The arm that pulls a model aircraft's pushrod. Heights are from the end of the servo's shaft.

- Shaft: 25-tooth spline, 5.9 mm over tips and 5.35 mm at roots, 3 mm long. The case's top is at −3.0 mm.
- Fitted by hand, without play, and held by a 2.6 mm screw with a head 5.3 mm across.
- Pushrods hook into 1.2 mm holes. The main one is 11 mm from the shaft, and owners also want shorter throws.
- Rods may leave to any of four sides.
- Must swing within 15 mm of the shaft.
- 41 N at the main hole when the servo stalls.
- 50,000 a year.

Four sides call for four equal arms. The horn is moulded in acetal, which is tough and slides well on a pushrod's wire.

Each arm has holes at 6.1, 8.6 and 11.1 mm and ends at 13 mm. The arms are 1.8 mm thick and widen toward the hub. At the hub's edge they are 5.7 mm wide, and stall gives 41 N × 7.15 mm / 9.65 mm³ = 30 MPa, well below acetal's yield. The inner corners are rounded to 1.2 mm.

The socket covers 2.7 mm of the spline and is 0.02 mm smaller, a push fit by hand, with a lead-in at its mouth. That leaves 0.3 mm between hub and case. A 1.1 mm floor over the shaft's end takes the screw. A rim 1 mm high surrounds the screw's head, with a gusset between each two arms.

CAD program (build123d, mm):

```python
"""Horn, drawn at its height in the servo: z = 0 is the underside of the case, and the shaft's end is at z = 32."""

from math import cos, radians, sin, tan
from build123d import *

SPLINE_TEETH, SPLINE_D, SPLINE_ROOT = 25, 5.9, 5.35  # Futaba 25T servo spline
SPLINE_PRESS = 0.02  # the horn's socket is so much smaller, a push fit by hand
SPLINE_TOP = 32
HORN_SPAN, HORN_T, HORN_TOP, HORN_Z = 26, 1.8, 33.1, 29.3
HORN_TIP_R, HORN_TAPER, HORN_ROOT_R, HORN_EDGE, HORN_HUB_D = 1.8, 8, 1.2, 0.1, 7.9
HORN_HOLE_D, HORN_HOLES = 1.2, (6.1, 8.6, 11.1)
RIM_D, RIM_BORE, RIM_H, RIM_BLEND, GUSSET_T, GUSSET_L = 7.1, 5.9, 1, 0.3, 0.5, 0.7
HORN_SCREW = (2.6, 0.9, 8, 5.3, 2.2)
FROM_BASE = (Align.CENTER, Align.CENTER, Align.MIN)


def level(z):
    return Plane.XY.offset(z)


def polar(r, angle):
    return r * cos(radians(angle)), r * sin(radians(angle))


def turned(points, x=0.0, y=0.0):
    """The solid of a half section of (radius, z) points, about the upright through x, y."""
    with BuildPart(mode=Mode.PRIVATE) as body:
        with BuildSketch(Plane.XZ):
            Polygon(*points, align=None)
        revolve(axis=Axis.Z)
    return body.part.moved(Location((x, y)))


def serrations(z, press=0.0, turn=0.0):
    step = 360 / SPLINE_TEETH
    corners = [(SPLINE_ROOT, -0.42), (SPLINE_D, -0.08), (SPLINE_D, 0.08), (SPLINE_ROOT, 0.42)]
    with BuildSketch(level(z)) as outline:
        Polygon(*[polar((d - press) / 2, turn + (k + part) * step) for k in range(SPLINE_TEETH) for d, part in corners], align=None)
    return outline.sketch


plate_z, tip = HORN_TOP - HORN_T, HORN_SPAN / 2 - HORN_TIP_R
along, across = polar(HORN_TIP_R, 90 - HORN_TAPER)
root = across + (tip + along) * tan(radians(HORN_TAPER))
with BuildPart() as horn:
    with BuildSketch(level(plate_z)) as arms:
        with PolarLocations(0, 4):
            Polygon((0, -root), (tip + along, -across), (tip + along, across), (0, root), align=None)
        with PolarLocations(tip, 4):
            Circle(HORN_TIP_R)
        fillet(arms.vertices().sort_by_distance((0, 0, 0))[:4], HORN_ROOT_R)
        for radius in HORN_HOLES:
            with PolarLocations(radius, 4):
                Circle(HORN_HOLE_D / 2, mode=Mode.SUBTRACT)
    extrude(amount=HORN_T)
    chamfer(horn.faces().sort_by(Axis.Z)[-1].outer_wire().edges(), HORN_EDGE)
    with Locations((0, 0, HORN_Z)):
        Cylinder(HORN_HUB_D / 2, plate_z - HORN_Z, align=FROM_BASE)
    # Rim round the screw head, blended into the arms, with a gusset between each two
    with Locations((0, 0, HORN_TOP)):
        Cylinder(RIM_D / 2, RIM_H, align=FROM_BASE)
    fillet(horn.edges(Select.LAST).filter_by(GeomType.CIRCLE).filter_by(lambda e: abs(e.radius - RIM_D / 2) < 0.01).sort_by(Axis.Z)[0], RIM_BLEND)
    for angle in range(45, 360, 90):
        with BuildSketch(Plane.XZ.rotated((0, 0, angle))):
            Polygon((RIM_D / 2 - 0.2, HORN_TOP), (RIM_D / 2 + GUSSET_L, HORN_TOP), (RIM_D / 2 - 0.2, HORN_TOP + RIM_H), align=None)
        extrude(amount=GUSSET_T / 2, both=True)
    with Locations((0, 0, HORN_TOP)):
        Cylinder(RIM_BORE / 2, RIM_H, align=FROM_BASE, mode=Mode.SUBTRACT)
    # Spline socket with its lead-in, and the screw's hole
    extrude(serrations(HORN_Z, SPLINE_PRESS), amount=SPLINE_TOP - HORN_Z, mode=Mode.SUBTRACT)
    add(turned([(0, HORN_Z), (SPLINE_D / 2 + 0.08, HORN_Z), (SPLINE_ROOT / 2 - 0.05, HORN_Z + 0.35), (0, HORN_Z + 0.35)]), mode=Mode.SUBTRACT)
    Cylinder(HORN_SCREW[0] / 2 + 0.1, HORN_TOP, align=FROM_BASE, mode=Mode.SUBTRACT)

result = horn.part
```
